- One of three fingers that grip a round aluminium blank from outside.
- Datum: the gripper's axis for radii, the finger's foot for heights.
- Blank: 78 mm across, 23 mm high. It must rest at a fixed height, and at least 12 mm of it must stand free for a lathe chuck.
- Support: a flat upright at 45 mm radius, 16 mm wide, from the foot to 35 mm up. M4 screws come through it at heights of 8 and 20 mm and reach 6 mm past its face.
- Keep outside 32.75 mm radius at the foot, where screw heads must stay in reach.
- Grip: 490 N per finger. Chips and coolant are about.
- 2,400 a year, plus spares.

This is the part that wears and that changes with the blank, so it is kept simple: 12 mm square 7075-T6 bar, sawn to 35 mm, with one step milled in. 7075 is harder than common bar alloys and marks less.

The step is 8 mm high and starts at 39 mm radius, half the blank's diameter. Its ledge, 6 mm wide, sets the blank's height. 15 mm of the blank stays free.

The gripping face is flat and touches the blank along an 8 mm line. At 490 N the contact pressure is about 140 MPa, well below what 7075 bears.

Above the ledge 6 mm of metal remains, backed by the upright to the top. The threads are cut in the back and stay blind, so no chips enter from the front.

The model, in build123d:

```python
"""Finger."""

from collections import namedtuple
from dataclasses import dataclass
from math import ceil, radians, tan
from build123d import *

Bolts = namedtuple("Bolts", "count m length circle start", defaults=[0])
PITCH = {2: 0.4, 3: 0.5, 4: 0.7, 5: 0.8, 6: 1, 8: 1.25}
DRILL_POINT = 140
FINGER_W, FINGER_L, FINGER_R, FINGER_STEP, FINGER_SCREWS = 12, 35, (33, 45), 8, (8, 20)
FINGER_BOLTS, FINGER_GRIP = Bolts(2, 4, 12, 0), 6
BLANK_D = 78


class Round(float):
    """A corner's radius; a plain number there is a chamfer."""


def section(*corners):
    """Half section of a turned shape, from corners (diameter, z) or (diameter, z, chamfer or Round)."""
    points = [Vector(c[0] / 2, c[1]) for c in corners]
    ends = []
    for k, (here, corner) in enumerate(zip(points, corners)):
        size = corner[2] if len(corner) > 2 else 0
        back, on = (points[k - 1] - here).normalized(), (points[(k + 1) % len(points)] - here).normalized()
        reach = size / tan(radians(back.get_angle(on) / 2)) if isinstance(size, Round) else size
        ends.append((here + back * reach, here + on * reach, -back, size))
    with BuildSketch(Plane.XZ) as sketch:
        with BuildLine():
            for k, (enter, leave, heading, size) in enumerate(ends):
                if (enter - ends[k - 1][1]).length > 1e-6:
                    Line(ends[k - 1][1], enter)
                if isinstance(size, Round):
                    TangentArc(enter, leave, tangent=heading)
                elif size:
                    Line(enter, leave)
        make_face()
    return sketch.sketch.face()


def outward(d, z, angle=0):
    return Rot(0, 0, angle) * Pos(d / 2, 0, z) * Rot(0, 90, 0)


@dataclass
class Holes:
    """Like holes. Each place is a mouth, with z pointing out of the metal."""

    places: list
    d: float
    depth: float
    through: bool = False
    thread: tuple = ()  # diameter, pitch, depth
    counterbore: tuple = ()  # diameter, depth
    countersink: float = 0
    reamed: bool = False


def tapped(places, m, engaged):
    depth = ceil(2 * (engaged + 1.5 * PITCH[m])) / 2
    return Holes(places, m - PITCH[m], depth + ceil(5 * PITCH[m]) / 2, thread=(m, PITCH[m], depth))


def drill(*sets):
    """Cuts the holes into the piece that is being built."""
    for h in sets:
        lead, end = 2, -h.depth - 0.6 * h.through
        core = h.d - 0.2 * (h.reamed and not h.through)
        d, full = (h.thread[0], -h.thread[2]) if h.thread else (h.d, end + h.reamed)
        if h.counterbore:
            wall = [(h.counterbore[0], lead), (h.counterbore[0], -h.counterbore[1]), (d, -h.counterbore[1])]
        elif h.countersink:
            wall = [(h.countersink + 2.4, 1.2), (d, (d - h.countersink) / 2)]
        else:
            wall = [(d, 0.1)]
        if h.through:
            wall += [(d, end), (0, end)]
        else:
            wall += [(d, full), (core, full)] * (d > core) + [(core, end), (0, end - core / 2 / tan(radians(DRILL_POINT / 2)))]
        tool = Solid.revolve(section((0, wall[0][1]), *wall), 360, Axis.Z)
        add([at * tool for at in h.places], mode=Mode.SUBTRACT)


def finger_screws(x, z=0):
    return [outward(2 * x, z + up) for up in FINGER_SCREWS]


def finger_holes():
    return [tapped(finger_screws(FINGER_R[1]), 4, FINGER_BOLTS.length - FINGER_GRIP)]


inner, outer = FINGER_R
with BuildPart() as finger:
    with BuildSketch(Plane.XZ):
        step = FINGER_L - FINGER_STEP
        Polygon((inner, 0), (outer, 0), (outer, FINGER_L), (BLANK_D / 2, FINGER_L), (BLANK_D / 2, step), (inner, step), align=None)
    extrude(amount=FINGER_W / 2, both=True)
    drill(*finger_holes())

result = finger.part
```
